Some 22 cables rise from the base of a mobile robot into the cabinet above, and cross an open gap on the way. They need a lined passage that keeps them off cut metal edges and hides them from outside.

Take the lower plate's top face as zero. Below it lie 13 mm of aluminium plates, and at +52 begins a 4 mm steel floor. All have a 70 mm hole on one vertical axis. Steel spacers elsewhere set the gap and carry the cabinet; the passage must not take that load.

The cables are up to 6.5 mm thick and fill about 350 mm² together. They are threaded during assembly and may be changed later. The robot works in machining shops. One per robot, 100 a year.

A turned acetal tube does this with no fasteners. Its middle is 76 mm in diameter, wider than the 70 holes, so it is trapped between the plates once the cabinet is on. That collar is 51.7 long in a gap of 52, so the spacers carry the weight and the duct stays loose.

Necks of 68.6 enter the holes with 0.7 clearance all round. The lower one is 14 long and passes 1 beyond the plates. The upper one ends 3 above the steel floor. Cables therefore meet plastic rims with 1 mm chamfers, never a cut edge.

The bore is 63, or 3,117 mm², of which the cables fill about 11 %. The rest is room to thread plugs and add lines. The necks keep a 2.8 wall. Acetal turns cleanly, stands coolant and is slippery for cables being pulled through. At 100 a year a mould would not pay.

The part in CadQuery (millimetres):

```python
"""Cable duct."""

import cadquery as cq

TOP_PLATE_Z = 311
TOP_PLATE_T = 10
DUCT_D = 70
CABINET_Z = 373
SPACER_H = CABINET_Z - TOP_PLATE_Z - TOP_PLATE_T

DUCT_BORE, DUCT_NECK, DUCT_BODY = DUCT_D - 7, DUCT_D - 1.4, DUCT_D + 6
DUCT_PROFILE = [
    (DUCT_BORE / 2, -14),
    (DUCT_NECK / 2, -14),
    (DUCT_NECK / 2, 0),
    (DUCT_BODY / 2, 0),
    (DUCT_BODY / 2, SPACER_H - 0.3),
    (DUCT_NECK / 2, SPACER_H - 0.3),
    (DUCT_NECK / 2, SPACER_H + 7),
    (DUCT_BORE / 2, SPACER_H + 7),
]

result = (
    cq.Workplane("XZ")
    .polyline(DUCT_PROFILE)
    .close()
    .revolve(360, (0, 0, 0), (0, 1, 0))
    .faces("<Z or >Z")
    .edges()
    .chamfer(1)
)
```
